Each rotor of our screw pump is located by a double-row bearing, 110 mm outside and 44.4 mm long. This part seats it in the front plate.

Depths are from the plate's machined face. The plate's bore is 122 mm, 41 deep, with four M10 threads on a 150 mm circle, at 45°. The bearing's inner side lies 35 mm deep. A clamp plate closes from outside and must touch the bearing's ring first. The second rotor's identical set is 144 mm away.

Behind the bearing turns a 60 mm seal collar, which widens to 76 mm at 43 deep. Oil must cover the seal's faces, 32 to 36 mm below the axis, then spill through the bearing.

Gas pushes the rotor inward with 2.8 kN at 3,500 rpm. Rotor tips have 0.3 mm cold clearance. Bearing and seat must draw out together to reach a shim. Yearly need: 100.

Any run-out between the seat and the plate's bore comes straight off the rotor's 0.3 mm tip clearance. So the 121.96 mm spigot and the 110 mm bearing seat are ground in one holding, on a turned C45 body.

Thrust bears on the shoulder from 98 to 106 mm, inside the ring's 2 mm chamfer: 2,800 N on 1,280 mm² is 2.2 MPa.

The inner lip is also the oil dam. Its 62 mm bore holds oil to 31 mm below the axis, 1 mm above the seal's faces, and clears the turning collar by 1 mm. A 1.5 mm gap behind the bearing lets the overflow in.

The flange is 9.2 mm thick, so the bearing ring stands 0.2 mm proud for the clamp plate. A flat 71.5 mm from the axis leaves 1 mm to the neighbour. Two M10 threads take jacking screws that push on the plate and draw holder and bearing.

The part in CadQuery (millimetres):

```python
"""Front holder.

z = 0 is the bearing's outer end, 9.4 mm outside the plate's machined face, and z runs into the plate.
GEAR_X and FIXED_X are stations along the pump: the plate's machined face and the bearing's inner side.
"""

import math
import cadquery as cq

UNC_12 = 12.7  # 1/2-13 UNC
CLEAR = {4: 4.5, 5: 5.5, 6: 6.6, 8: 9, 10: 11, 12: 13.5, UNC_12: 13.5, 14: 15.5, 16: 17.5}
SLIP = 0.04
LEAD_IN, EDGE = 1, 0.5  # chamfers where a fit begins, and on other machined edges
UNDERCUT = (2.5, 0.3, 0.8)  # DIN 509 E where a ground seat ends: width, depth, radius
GEAR_X = 895
FIXED_X, FIXED_D, FIXED_L = 930, 110, 44.4  # bearing 3310: its rear face
HOLDER_D, HOLDER_LIP, HOLDER_FLANGE_D, HOLDER_CIRCLE, HOLDER_FLAT = 122, 5, 176, 150, 71.5
RETAINER_X = FIXED_X - FIXED_L
FIXED_SHOULDER_D = 98
RETAINER_NIP = 0.2  # the outer ring stands proud of its holder, so the retainer clamps it with 8 kN against 2.8 kN of gas thrust
WEIR_D, WEIR_GAP = 62, 1.5  # the holder's lip dams a pool that covers the seal's faces at their lowest; it spills through the bearing to the sump
HOLDER_JACK = 10  # threads for the screws that draw holder and bearing, to reach shim and seal


def polar(r, angle):
    return r * math.cos(math.radians(angle)), r * math.sin(math.radians(angle))


def bolt_circle(d, n):
    """Places that straddle the centre lines."""
    return [polar(d / 2, (k + 0.5) * 360 / n) for k in range(n)]


def disc(d, z0, z1):
    return cq.Workplane("XY", origin=(0, 0, z0)).circle(d / 2).extrude(z1 - z0)


def ground_seat(d, mouth, floor):
    """A bore about z with a lead-in at its mouth and an undercut at its floor."""
    (width, deep, corner), r = UNDERCUT, d / 2
    return (
        cq.Workplane("XZ")
        .moveTo(0, mouth)
        .lineTo(r + LEAD_IN, mouth)
        .lineTo(r, mouth + LEAD_IN)
        .lineTo(r, floor - width)
        .lineTo(r + deep, floor - (width - 4 * deep))
        .lineTo(r + deep, floor - corner)
        .tangentArcPoint((r + deep - corner, floor), relative=False)
        .lineTo(0, floor)
        .close()
        .revolve(360, (0, 0, 0), (0, 1, 0))
    )


def holder_flange(z0, z1):
    """A flange for four screws, with a flat on +x that clears its twin."""
    beyond_flat = cq.Workplane("XY", origin=(HOLDER_FLAT, 0, z0 - 1)).box(
        HOLDER_FLANGE_D, 2 * HOLDER_FLANGE_D, z1 - z0 + 2, centered=(False, True, False)
    )
    return (
        disc(HOLDER_FLANGE_D, z0, z1)
        .faces("|Z").edges().chamfer(EDGE)
        .cut(beyond_flat)
        .faces(">Z").workplane(origin=(0, 0, 0))
        .pushPoints(bolt_circle(HOLDER_CIRCLE, 4))
        .hole(CLEAR[10])
    )


HOLDER_JACKS = bolt_circle(HOLDER_CIRCLE, 2)

top = FIXED_L + HOLDER_LIP
holder = (
    holder_flange(RETAINER_NIP, GEAR_X - RETAINER_X)
    .union(disc(HOLDER_D - SLIP, RETAINER_NIP, top))
    .cut(disc(WEIR_D, 0, top))
    .cut(disc(FIXED_SHOULDER_D, 0, FIXED_L + WEIR_GAP))
    .faces(">Z").edges().chamfer(LEAD_IN)
    .cut(ground_seat(FIXED_D, RETAINER_NIP, FIXED_L))
    .faces(">Z").workplane(origin=(0, 0, 0))
    .pushPoints(HOLDER_JACKS)
    .hole(HOLDER_JACK)
)

result = holder
```
